The return strand of a cross belt is open from below, at a height where hands reach in. Close it.

Datum: floor under the deck's centre, x across the belt, y along it.

- Opening: 572 mm in x between two upright frame plates, 464 mm in y between the lips of two rails. The rails' lips stand from z 568 to 588.
- Frames: flanges run outward from x ±286 to ±338, underside at z 570.5, with M4 threads at x ±302, y 0 and ±180. The rails pass under the same flanges beyond y ±239.
- Belt: underside at z 597, moving at 1 m/s.
- Nothing but screw heads may hang below z 568.

Assume 100 N from below, spread over the area, when someone lifts or leans there. It has to come off for belt changes, from below. Indoor use; 300 a year.

There are 26.5 mm between the underside of the frames' flanges and the belt, and the guard mustn't use them up when pushed. A flat 1.5 mm aluminium sheet, held 604 mm apart, would bow about 32 mm under the 100 N and touch the belt. Lips 15 mm high, folded up along both rails, bring the bow of the whole section to about 1.4 mm; the floor between the lips gives a few millimetres more.

The guard is 461 mm wide over the lips, which leaves 1.5 mm to each rail, too little for a finger. The lips stop 1.5 mm short of the frame plates. Between them the floor runs on as flat tongues to x ±312, under the flanges, where six M4 screws hold it from below. The tongues are narrower than the floor, so the folds end free.

With its underside at z 569 the sheet stays above the limit. I chose 5052-H32 to keep a large, lightly loaded panel light; it is laser-cut, folded and powder-coated.

The part in OpenSCAD (millimetres):

```openscad
// Belt guard.

$fn = 96;

eps = 0.01;
clear_m5 = 5.5;  // clearance hole, ISO 273 medium
skin_t = 1.5;
deck_t = 2.5;
seam = 1.5;
deck_z = 568;
web_x = 286;
rail_inner_y = 232;
rail_tongue_x = 312;
rail_screw_x = 302;
flange_z = deck_z + deck_t;

// closes the deck under the return strand
guard_half_x = rail_tongue_x;
guard_half_y = rail_inner_y - seam;
guard_lip = 15;
guard_screws = [for (y = [-180, 0, 180]) [rail_screw_x, y]];

low = flange_z - skin_t;
tongue = guard_half_y - 3 * skin_t;

// A rectangle with its two bottom corners rounded.
module round_bottom(half_y, bottom, top, r) {
    hull() {
        for (a = [1, -1])
            translate([a * (half_y - r), bottom + r])
                circle(r);
        translate([-half_y, bottom + r])
            square([2 * half_y, top - bottom - r]);
    }
}

// The section of a bent sheet: t is its thickness, r is the inside radius of each bend.
module folded(half_y, bottom, lip, t, r) {
    difference() {
        round_bottom(half_y, bottom, bottom + lip, r + t);
        round_bottom(half_y - t, bottom + t, bottom + lip + eps, r);
    }
}

difference() {
    union() {
        rotate([90, 0, 90])
            linear_extrude(2 * (web_x - seam), center = true)
                folded(guard_half_y, low, guard_lip, skin_t, skin_t);

        // tongues under the frames
        translate([-guard_half_x, -tongue, low])
            cube([2 * guard_half_x, 2 * tongue, skin_t]);
    }

    for (a = [1, -1], p = guard_screws)
        translate([a * p[0], p[1], low - eps])
            cylinder(d = clear_m5, h = skin_t + 2 * eps);
}
```
